Two push buttons, for power and brake release, sit at a front corner of a robot behind a window in its plastic side panel. This part holds them.

- The panel is 3 thick and upright there, curved at an outer radius of 532. Angles below are measured round that centre, from straight ahead.
- The window runs from 40.3 to 47.6 degrees and from 103 to 143 above the floor.
- Buttons: M19 thread, 22 mm bezel, nut 22 across flats behind. They stand side by side at height 122, each square to the curve.
- The panel's front edge has a joining tab behind it, which ends at about 37.8 degrees.
- Push force up to 100 N.
- Nothing may show in the window but the plate and its buttons.
- 400 a year, indoors.

The buttons push inward, so a plate bonded to the panel's back needs a wide border to hold against peeling. I make it 52 high and 9.6 degrees long, about 89 mm round the curve. That overlaps the window by at least 8 at the ends and 5 above and below, and still stops short of the joining tab.

It is 1.5 mm 5052 aluminium, laser-cut flat with its holes and then rolled to an outer radius of 528.9. This is the panel's inner radius less 0.1 for the adhesive, so the border touches all over. The sheet is stiff enough for a thumb's 100 N and thin enough for the buttons' own nuts.

The two 19.2 holes are 4.2 degrees apart, 39 mm on the curve, which leaves 17 between the bezels: one finger presses one button. The plate is painted, since its face shows in the window.

The model, in CadQuery:

```python
"""Button plate. Rolled about z, with its middle toward -y. On the robot that middle stands at 43.7 degrees from straight ahead, and z = 0 lies 122 above the floor."""

import math
import cadquery as cq

END_R = 532
WALL = 3
BUTTON_APART = 4.2
BUTTON_PLATE_ARC, BUTTON_PLATE_H, BUTTON_PLATE_T = 9.6, 52, 1.5
BUTTON_D = 19
SIDES = (1, -1)


def polar(radius, turn):
    return radius * math.cos(math.radians(turn)), radius * math.sin(math.radians(turn))


def radial(turn, radius, z):
    """z points out of the curved end, y up; turn counts from -y, the plate's middle, toward +x."""
    along, out = polar(1, turn), polar(1, turn - 90)
    return cq.Plane(origin=(radius * out[0], radius * out[1], z), xDir=(*along, 0), normal=(*out, 0))


BUTTON_PLATE_R = END_R - WALL - 0.1


def sector(inner, outer, arc):
    """A sector of a ring, about -y."""
    start, end = -90 - arc / 2, -90 + arc / 2
    return (
        cq.Workplane("XY")
        .moveTo(*polar(outer, start))
        .threePointArc(polar(outer, -90), polar(outer, end))
        .lineTo(*polar(inner, end))
        .threePointArc(polar(inner, -90), polar(inner, start))
        .close()
    )


plate = sector(BUTTON_PLATE_R - BUTTON_PLATE_T, BUTTON_PLATE_R, BUTTON_PLATE_ARC).extrude(BUTTON_PLATE_H / 2, both=True)

for s in SIDES:
    bore = cq.Workplane(radial(s * BUTTON_APART / 2, END_R, 0)).circle((BUTTON_D + 0.2) / 2).extrude(-3 * WALL)
    plate = plate.cut(bore)

result = plate
```
